A patient hoist is built between two upright plates, and this is the one that also carries the motor. Positions are given in mm rearwards and upwards from the spool axle, whose end is 12 mm across. The 6 mm end of the tape guide's axle is at (-26, -49). The motor's shaft is at (-60.1, 10.6), 61 mm away for the gears to mesh; the motor has a 24.9 mm spigot and three M5 threads on a 48 mm circle, at top, front and bottom. M5 screws join the plate to a top yoke at (-62, 48.5) and (-39, 48.5), and to spacers at (-106, -40) and (39, -43). An M8 x 1 limit switch screws in at (-41, -41), and M4 screws for a board bracket at (-104, -22) and (-104, 20). The spool axle presses with up to 2.1 kN. Make 60 a year, for dry indoor use.

What matters most is the 61 mm between spool and motor, because small gears bind or rattle when it drifts. Putting both seats in one flat plate leaves no joint between them.

I take 5 mm S235, laser-cut and zinc-plated. Even if the spool axle's end fills only 4 mm of that, its seat carries 2,100 / (12 × 4) = 44 MPa, which is modest for mild steel. The thickness also gives about seven turns of M4 and five of M8 x 1, so the bracket and switch screw straight in.

The laser leaves the two axle seats slightly small and they are reamed to 12 and 6 mm. The motor's spigot gets a 25 mm hole, and the M5 screws get 5.5 mm holes.

The outline is about 166 mm long and 112 mm high. It rises to a neck at the yoke, where the load leaves, and dips under the tape guide to keep metal round that seat. All outer corners are rounded.

The part in build123d (millimetres):

```python
"""Motor side plate. x runs rearwards and z upwards; the spool axle, from which the brief measures, lies at x = 38, z = 2."""

import math
from build123d import *

UP = (0, 0, 1)
REAR = (1, 0, 0)
RIGHT = (0, 1, 0)
LEFT = (0, -1, 0)
HANGING = (Align.CENTER, Align.CENTER, Align.MAX)
CLEAR = {3: 3.4, 4: 4.5, 5: 5.5, 6: 6.6, 8: 9.0, 10: 11.0}  # ISO 273, medium
DRILL_POINT = 118


def sin(degrees):
    return math.sin(math.radians(degrees))


def cos(degrees):
    return math.cos(math.radians(degrees))


def tan(degrees):
    return math.tan(math.radians(degrees))


def at(x, y, z, way=UP, across=None):
    """A place whose z axis points along way: out of the face, for a hole or a screw."""
    return Location(Plane((x, y, z), x_dir=across or (RIGHT if abs(way[0]) > 0.9 else REAR), z_dir=way))


def deeper(places, depth):
    return [p * Pos(0, 0, -depth) for p in places]


def rounded_path(corners, shift=0.0, closed=False):
    """Lines and arcs through corners (x, y) or (x, y, radius), moved to their left by shift."""
    count, runs = len(corners), []
    spots = [Vector(c[0], c[1]) for c in corners]
    for k, spot in enumerate(spots):
        come = (spot - spots[k - 1]).normalized() if closed or k else None
        go = (spots[(k + 1) % count] - spot).normalized() if closed or k < count - 1 else come
        come = come or go
        turn = math.atan2(come.cross(go).Z, come.dot(go))
        left_in, left_out = Vector(-come.Y, come.X), Vector(-go.Y, go.X)
        half = (left_in + left_out).normalized()
        radius = corners[k][2] if len(corners[k]) > 2 else 0
        if radius:
            reach = radius * math.tan(abs(turn) / 2)
            sag = math.copysign(radius * (1 / math.cos(turn / 2) - 1), turn)
            runs.append((spot - come * reach + left_in * shift, spot + half * (sag + shift), spot + go * reach + left_out * shift))
        else:
            runs.append((spot + half * (shift / math.cos(turn / 2)),))
    edges = []
    for k, run in enumerate(runs):
        if len(run) == 3:
            edges.append(Edge.make_three_point_arc(*run))
        if (closed or k < count - 1) and (runs[(k + 1) % count][0] - run[-1]).length > 1e-6:
            edges.append(Edge.make_line(run[-1], runs[(k + 1) % count][0]))
    return edges


def upward(face):
    return face if face.normal_at().Z > 0 else -face


def outline(corners, shift=0.0):
    """The face inside a closed run of corners."""
    return upward(Face(Wire(rounded_path(corners, shift, closed=True))))


def along_y(face, y0, y1, mode=Mode.ADD):
    """Extrudes a section drawn in (x, z)."""
    extrude(Plane.XZ.offset(-y0) * face, amount=y1 - y0, dir=RIGHT, mode=mode)


def drill(places, d, depth, point=False):
    """Holes into the faces at places; point leaves the drill's cone under a blind one."""
    with Locations(*places):
        Cylinder(d / 2, depth, align=HANGING, mode=Mode.SUBTRACT)
    if point:
        with Locations(*deeper(places, depth)):
            Cone(0, d / 2, d / 2 / tan(DRILL_POINT / 2), align=HANGING, mode=Mode.SUBTRACT)


CHEEK_T = 5
CHEEK_Y1 = 34
SPOOL_X = 38
SPOOL_Z = 2
TAPE_D = 8
GEAR_MODULE = 1
SPOOL_TEETH = 100
PINION_TEETH = 22
PINION_ANGLE = 170
GEAR_CENTRES = GEAR_MODULE * (SPOOL_TEETH + PINION_TEETH) / 2
PINION_X, PINION_Z = SPOOL_X + GEAR_CENTRES * cos(PINION_ANGLE), SPOOL_Z + GEAR_CENTRES * sin(PINION_ANGLE)
SPOOL_JOURNAL, GUIDE_JOURNAL = 12, 6
GUIDE_D = 16
GUIDE_Z = -47
GUIDE_FRAME = at(GUIDE_D / 2 + TAPE_D / 2, 0, GUIDE_Z, RIGHT)
YOKE_X0, YOKE_X1, YOKE_Z0, YOKE_Z1, YOKE_SCREW_XS = -32, 8, 44.5, 56.5, (-24, -1)
CHEEK_OUTLINE = [(-80, -46, 6), (-12, -46, 20), (0, -56, 8), (26, -56, 20), (86, -48, 8), (86, 32, 20), (YOKE_X1 + 2, YOKE_Z1, 20), (YOKE_X0 - 2, YOKE_Z1, 10), (-80, 40, 10)]
SPACER_SPOTS = [(-68, -38), (77, -41)]
CHEEK_SPOTS = [(x, (YOKE_Z0 + YOKE_Z1) / 2) for x in YOKE_SCREW_XS] + SPACER_SPOTS
WINCH_Y = CHEEK_Y1 + CHEEK_T
WINCH_PCD = 48
WINCH_SCREWS = [at(PINION_X + WINCH_PCD / 2 * cos(a), CHEEK_Y1, PINION_Z + WINCH_PCD / 2 * sin(a), LEFT) for a in (90, 180, 270)]
BRACKET_X = -92
BRACKET_T = 2
BRACKET_LEG = 36
BRACKET_SCREWS = [at(BRACKET_X + BRACKET_LEG - 10, WINCH_Y + BRACKET_T, z, RIGHT) for z in (-20, 22)]
REED_X = -3
REED_DROP = 39


def cheek(y0):
    """A side plate of the hoist, with the seats of spool axle, tape guide and a reed switch."""
    along_y(outline(CHEEK_OUTLINE), y0, y0 + CHEEK_T)
    drill([at(x, y0, z, LEFT) for x, z in CHEEK_SPOTS], CLEAR[5], CHEEK_T)
    drill([at(SPOOL_X, y0, SPOOL_Z, LEFT)], SPOOL_JOURNAL, CHEEK_T)
    drill([at(GUIDE_FRAME.position.X, y0, GUIDE_Z, LEFT)], GUIDE_JOURNAL, CHEEK_T)
    drill([at(REED_X, y0, -REED_DROP, LEFT)], 8, CHEEK_T)  # M8 x 1


with BuildPart() as plate:
    cheek(CHEEK_Y1)
    drill([at(PINION_X, CHEEK_Y1, PINION_Z, LEFT)], 25, CHEEK_T)
    drill(WINCH_SCREWS, CLEAR[5], CHEEK_T)
    drill(deeper(BRACKET_SCREWS, BRACKET_T), 4, CHEEK_T)  # M4

result = plate.part
```
